Two AA cells (up to 14.5 × 50.5 mm) lie side by side in this box under the gearbox of a walking toy, together with their 0.3 mm strip contacts, springs that take 3.6 mm with the longest cell, and a slide switch of 8.6 × 3.7 × 3.5 mm worked from below. Heights count from the gearbox floor and lengths back from the first of two 3.3 mm locating holes in it, the second being at 49.8 mm; a 2.3 × 8 mm screw comes in from each side at 24.8 mm, 4.5 mm down, its seat on the box 23 mm from the middle. Legs swing 19 mm out on either side, and nothing may hang lower than 25 mm. The door below has two tongues, 8 × 1.5 mm and 9 mm either side of the middle, and a captive 2.3 × 12 mm screw at 58.5 mm, 8 mm to the right. It must survive 850 mm drops and pass no current when both cells are put in the wrong way round; 200,000 a year.

ABS is stiff enough to hold the contacts' pressure and tough enough for drops. The bay is 30 mm wide, 54.7 mm long and 14.9 mm deep inside 1.2 mm walls, which holds the longest cells with contacts and springs.

Behind it a separate well takes the switch in a nest. Two lugs are heat-staked over the switch's back, which saves screws. The door screw's boss stands beside it. Its hole is 2.7 mm wide at first, so the thread hangs free, and then 1.8 mm, where it bites.

Two ribs flank the left cell's plus contact and stand about 0.6 mm proud of it. The cell's button passes between them, but with both cells reversed the flat end stops short there and the circuit stays open.

Two 3.2 mm pegs locate the box, and side bosses reach out to the screws. A frame round the door opening, 35.6 mm wide, stays inside the legs. The bosses need two slides and the tongue slots a third; the rest draws straight.

The part in build123d (millimetres):

```python
"""Battery box.

X runs to the left, Y back and Z up. The gearbox floor lies at Z = 45.5, and the first locating hole at Y = -20.3.
"""

import math
from build123d import *

SIDE = Location(Plane.YZ)
LEFT, RIGHT = 1, -1
ON_BASE = (Align.CENTER, Align.CENTER, Align.MIN)
WALL = 1
DRAFT = 1
SCREW_L = 8
PILOT_D = 1.8
CLEAR_D = 2.5
WELL_FLOOR = 1.6
BOSS_D = 5.4
BOX_FLOOR = 45.5
CELL_D, CELL_L, CELL_X = 14.5, 50.3, 7.45  # AA cells, IEC LR6
BAY_FRONT, BAY_RIM, BAY_WALL, BAY_HALF, DECK_L = -22, 29, 1.2, 15, 8.6
STRIP = 0.3
CONTACT_W = 6.6
TAB_W = 3
ROOF = 1.2
CELL_SPRING_L = 3.8
GUARD_W, GUARD_H = 1.2, 0.6  # ribs beside the plus contact, which keep a reversed cell off it
BAY_BACK = BAY_FRONT + CELL_L + CELL_SPRING_L + 2 * STRIP
BAY_TOP = BOX_FLOOR - 0.4
BAY_CEILING, CELL_Z = BAY_TOP - ROOF, BAY_RIM + CELL_D / 2 + 0.1
BAY_ENDS = (BAY_FRONT - BAY_WALL, BAY_BACK + DECK_L + 2 * BAY_WALL)
DECK_Y = BAY_BACK + BAY_WALL + DECK_L / 2
FRAME_Z, FRAME_SIDE, FRAME_END = (26.3, BAY_RIM + 1), 1.6, 3  # the frame round the door, which also covers the edge of the fur
BAY_SCREW, BAY_BOSS_X, BAY_BOSS_D = (4.5, 41), 23, 4.6  # one from each body shell
BAY_PEGS, BAY_PEG_D = (-20.3, 29.5), 3.2  # they set the box under the gearbox
DOOR_T = 1.5
DOOR_TONGUES, DOOR_TONGUE = (-9, 9), (8, 2.8)
DOOR_SCREW = (-8, DECK_Y)
CAPTIVE_L = 12
CAPTIVE_NECK = (1.6, 6.5)
SWITCH = (5, DECK_Y)
SWITCH_BODY = (8.6, 3.7, 3.5)
SWITCH_KNOB = (1.5, 5)
SWITCH_TRAVEL = 2
STAKE = (2, 3, 0.8)


def post(at, d, root, tip, draft=DRAFT):
    """A drafted boss or core pin along Z, d across at its tip."""
    length = abs(tip - root)
    plane = Plane((*at, root), z_dir=(0, 0, tip - root))
    return Solid.make_cone(d / 2 + length * math.tan(math.radians(draft)), d / 2, length, plane) if draft else Solid.make_cylinder(d / 2, length, plane)


def rounded(points, radius):
    with BuildSketch(mode=Mode.PRIVATE) as outline:
        Polygon(*points, align=None)
        if radius:
            fillet(outline.vertices(), radius)
    return outline.sketch


def oblong(at, width, height, radius=0):
    return rounded([(at[0] + u * width / 2, at[1] + v * height / 2) for u, v in ((-1, -1), (1, -1), (1, 1), (-1, 1))], radius)


def drafted(outline, root, tip, draft=DRAFT):
    """The outline at height root, drawn along Z to tip and narrowing that way."""
    solid = Solid.extrude(Pos(0, 0, root) * outline.face(), (0, 0, tip - root))
    return solid.draft(solid.faces().filter_by(Plane.XY, reverse=True), Plane((0, 0, root), z_dir=(0, 0, tip - root)), draft)


def tongue_slots():
    width, low = DOOR_TONGUE[0] + 0.4, BAY_RIM - DOOR_T - 0.1
    return [Solid.make_box(width, FRAME_END + 0.5, DOOR_T + 0.1, Plane((x - width / 2, BAY_ENDS[0] - FRAME_END - 0.4, low))) for x in DOOR_TONGUES]


def bay_outline(side=0.0, end=0.0, corner=2):
    return oblong((0, sum(BAY_ENDS) / 2), 2 * (BAY_HALF + BAY_WALL + side), BAY_ENDS[1] - BAY_ENDS[0] + 2 * end, corner)


def bay_room(grow):
    spread = (BAY_CEILING - BAY_RIM) * math.tan(math.radians(0.5)) + grow
    return drafted(oblong((0, (BAY_FRONT + BAY_BACK) / 2), 2 * (BAY_HALF + spread), BAY_BACK - BAY_FRONT + 2 * spread, 0.6), BAY_RIM, BAY_CEILING, 0.5)


def captive_hole():
    """The door screw's thread stands free in the wide part until it is driven."""
    step, top = BAY_RIM + CAPTIVE_L - CAPTIVE_NECK[1], BAY_RIM + CAPTIVE_L
    return post(DOOR_SCREW, CLEAR_D + 0.2, BAY_RIM, step, 0.5) + post(DOOR_SCREW, PILOT_D, step, top, 0.5)


def deck_well(grow):
    return drafted(oblong((0, DECK_Y), 2 * (BAY_HALF + grow), DECK_L + 2 * grow, 1), BAY_TOP, BAY_RIM + WALL - grow, 0.5)


staked = True

deck, spread, bay = BAY_RIM + WALL, (BAY_TOP - FRAME_Z[1]) * math.tan(math.radians(0.5)), (0, (BAY_FRONT + BAY_BACK) / 2)
with BuildPart() as box:
    add(drafted(bay_outline(spread, spread), FRAME_Z[1], BAY_TOP, 0.5))
    add(drafted(bay_outline(FRAME_SIDE, FRAME_END, 3.5), *FRAME_Z[::-1]))
    add([drafted(bay_outline(0.05, 0.05), FRAME_Z[0], BAY_RIM), *tongue_slots()], mode=Mode.SUBTRACT)
    for side in (LEFT, RIGHT):  # bosses for the screws of the body shells
        add(SIDE * post(BAY_SCREW, BAY_BOSS_D, side * (BAY_HALF + 0.5), side * BAY_BOSS_X))
        add(SIDE * post(BAY_SCREW, PILOT_D, side * BAY_BOSS_X, side * (BAY_BOSS_X + WELL_FLOOR - SCREW_L - 0.6), 0.5), mode=Mode.SUBTRACT)
    for y in BAY_PEGS:
        tip = BOX_FLOOR + WALL + 0.4
        add([post((0, y), BAY_PEG_D + 1.6, BAY_TOP, BOX_FLOOR), post((0, y), BAY_PEG_D, BOX_FLOOR, tip - 0.4, 0), post((0, y), BAY_PEG_D - 0.8, tip - 0.4, tip, 45)])
    add(bay_room(0), mode=Mode.SUBTRACT)
    add(drafted(oblong(bay, 1.1, CELL_L - 8), BAY_CEILING + 0.1, BAY_CEILING - 3.6))  # rib between the cells
    for side in (LEFT, RIGHT):
        guard = (CELL_X + side * (CONTACT_W + GUARD_W + 0.2) / 2, BAY_BACK)
        add(drafted(oblong(guard, GUARD_W, 2 * (STRIP + GUARD_H + 0.06)), BAY_CEILING + 0.1, CELL_Z - 3, 0.5))
    add(deck_well(0), mode=Mode.SUBTRACT)
    add(post(DOOR_SCREW, BOSS_D - 0.6, deck - 0.1, BAY_RIM + CAPTIVE_L))
    add(captive_hole(), mode=Mode.SUBTRACT)
    top = deck + SWITCH_BODY[2]
    add(drafted(oblong(SWITCH, SWITCH_BODY[0] + 2.6, SWITCH_BODY[1] + 2.4, 0.6), deck - 0.1, top))  # nest of the switch
    add(drafted(oblong(SWITCH, SWITCH_BODY[0] + 0.25, SWITCH_BODY[1] + 0.25), top, deck, 0.5), mode=Mode.SUBTRACT)
    length, width, height = STAKE if staked else (1, STAKE[1], math.prod(STAKE) / STAKE[1])
    with Locations(*[(SWITCH[0] + side * (SWITCH_BODY[0] / 2 + 1.2 - length / 2), SWITCH[1], top) for side in (LEFT, RIGHT)]):
        Box(length, width, height, align=ON_BASE)  # lugs, heat-staked over the switch's back
    with Locations((*SWITCH, deck)):
        Box(SWITCH_KNOB[0] + SWITCH_TRAVEL + 0.8, SWITCH_KNOB[0] + 0.6, 2 * WALL, mode=Mode.SUBTRACT)
    for y, out in ((BAY_FRONT, -1), (BAY_BACK, 1)):  # slots for the contacts' tabs
        with BuildSketch(Plane.YZ.offset(CELL_X), Plane.YZ.offset(-CELL_X)):
            Polygon((y - out, BAY_CEILING), (y, BAY_CEILING), (y + out * 0.8, BAY_TOP), (y - out, BAY_TOP), align=None)
        extrude(amount=TAB_W / 2 + 0.1, both=True, mode=Mode.SUBTRACT)

result = box.part
```
